A coin tray is divided by strips that run front to back, 54.5 mm apart, with cells of 47.5 mm between their covered faces. This is that strip. There are 25 in a chest and 5,000 a year.

Heights are from the top of the tray's plywood base, to which the strip is glued through slots in a 2 mm pad. Lengths are from the tray's middle. Three cross strips pass at 0 and ±54.5 mm. They are 7 mm wide when covered, lie on the pad and are cut down to 7.5 mm high where you cross them. Your strip has to hold them down. The rims' inner faces are 105.5 mm from the middle, and a 0.25 mm lifting ribbon must pass at the end. The next tray's underside is 15 mm up. Velvet 0.5 mm thick will be wrapped round the strip.

The cells leave 7 mm for the covered strip, so the core is 6 mm wide. It is 13.5 mm high, or 14 mm with velvet, and stays 1 mm under the next tray. The top is a full 3 mm radius that the velvet can follow.

Three notches from below, 7.1 mm wide and 7.5 mm high, fit over the cross strips and the pad beneath them. Gluing this strip to the base then traps the cross strips, which are also glued in the notches. Above each notch 6 mm of wood remains.

At 210.5 mm long it stops 0.25 mm short of each rim, which is the ribbon's thickness.

With 5,000 a year, spruce is moulded to section in long lengths and sawn. The notches are wider than a 6 mm cutter and are routed with the strip held once.

CAD program (CadQuery, mm):

```python
"""Rib."""

import cadquery as cq

PADDING = 2
ROWS = 4
CELL = 47.5
CORE, VELVET = 6, 0.5
RIB_H = 12
LAP_Z = 5.5
LAP_W = 7.1
RIBBON = 0.25
STRIP = CORE + 2 * VELVET
PITCH = CELL + STRIP
FIELD_D = ROWS * PITCH - STRIP
GRID_D = FIELD_D - 2 * RIBBON
CROSS_AT = [(i - ROWS / 2) * PITCH for i in range(1, ROWS)]


def strip(length, height):
    """A round-topped strip, `height` high when covered: its wooden core."""
    shoulder = height - STRIP / 2
    return (
        cq.Workplane("YZ")
        .moveTo(-CORE / 2, 0)
        .lineTo(CORE / 2, 0)
        .lineTo(CORE / 2, shoulder)
        .threePointArc((0, shoulder + CORE / 2), (-CORE / 2, shoulder))
        .close()
        .extrude(length / 2, both=True)
    )


length = GRID_D
height = PADDING + RIB_H
laps = CROSS_AT
lap_z = PADDING + LAP_Z

lap_cuts = (
    cq.Workplane("XY", origin=(0, 0, lap_z))
    .pushPoints([(x, 0) for x in laps])
    .rect(LAP_W, 2 * STRIP)
    .extrude(-height)
)

result = strip(length, height).cut(lap_cuts)
```
